- Shared inner track of two gripper jaws, one sliding above it and one below.
- From the centre of the housing's rear face; x along the jaw travel, y forward, z up (mm).
- Housing: 111 wide. It offers support only at |x| 45 to 55.5, in a groove 13.54 high with its floor at y 67.5. Between lies an open pocket.
- Crossed rollers, 4.5 dia: lines at y 75, z ±7.25, reaching |x| 46.5 at most.
- Jaw slides start at |z| 7.75. The fingers cross in front of the rail from y 82, out to |x| 46.
- Each jaw presses on it with about 1.2 kN, from opposite sides; worst single roller about 1.5 kN.
- Greased and enclosed. One per gripper, 400 a year.

Line contact under 1.5 kN needs full hardness, so the rail is 100Cr6: milled, hardened to 60 HRC, and ground on its locating faces and both grooves.

It is a 13.5 mm square bar, 110 mm long, bridging the housing's pocket from wall to wall. The two jaws press from opposite sides, so in a normal grip their forces largely cancel in the bar instead of bending it.

The roller grooves are 90° vees, set back to back at the same y. About 7.5 mm of steel is left between their reliefs. A narrow relief at each apex keeps the grinding wheel's corner free.

The front face is at y 81, 1 mm behind the passing fingers, so screw heads can stand only beyond their sweep. Two M4 screws at x ±50.5 do that, and they land on the housing's end walls. The housing's groove locates the rail.

The part in CadQuery (millimetres):

```python
"""Centre rail, in its place from the brief's datum, but with y pointing rearward: the brief's y 75 is -75 here."""

import math
import cadquery as cq

EDGE = 0.4  # broken long edges
HEAD_L = 81
CENTRE_SEAT_Y = -67.5
GUIDE_Y = -75
INNER_Z = 7.25
GUIDE_GAP = 1
ROLLER_D = 4.5
ROLLER_PLAY = 0.02  # as drawn; none is left once the guide is assembled and preloaded
VEE = (ROLLER_D + ROLLER_PLAY) / math.sqrt(2)  # from the rollers' line to a groove's apex
VEE_RELIEF_W, VEE_RELIEF = 1, 0.3
CENTRE_L, CENTRE_H, CENTRE_FACE = 110, HEAD_L + CENTRE_SEAT_Y, INNER_Z - GUIDE_GAP / 2
RAIL_HOLE = 4.5
CENTRE_SCREW_X = (-50.5, 50.5)


def vee_outline(line, way):
    """A roller groove as (y, z), anticlockwise: from the rollers' line at that height, cut upward (1) or downward (-1)."""
    half = [(VEE, 0), (VEE_RELIEF_W / 2, VEE - VEE_RELIEF_W / 2), (VEE_RELIEF_W / 2, VEE + VEE_RELIEF)]
    return [(GUIDE_Y + u, line + way * v) for u, v in half + [(-u, v) for u, v in half[::-1]]][::way]


rail = (
    cq.Workplane("YZ")
    .center(-HEAD_L + CENTRE_H / 2, 0)
    .rect(CENTRE_H, 2 * CENTRE_FACE)
    .extrude(CENTRE_L / 2, both=True)
    .edges("|X")
    .chamfer(EDGE)
)
for side in (1, -1):
    groove = cq.Workplane("YZ").polyline(vee_outline(side * INNER_Z, -side)).close().extrude(CENTRE_L / 2, both=True)
    rail = rail.cut(groove)
rail = (
    rail.faces("<Y")
    .workplane(origin=(0, -HEAD_L, 0))
    .pushPoints([(x, 0) for x in CENTRE_SCREW_X])
    .hole(RAIL_HOLE)
)

result = rail
```
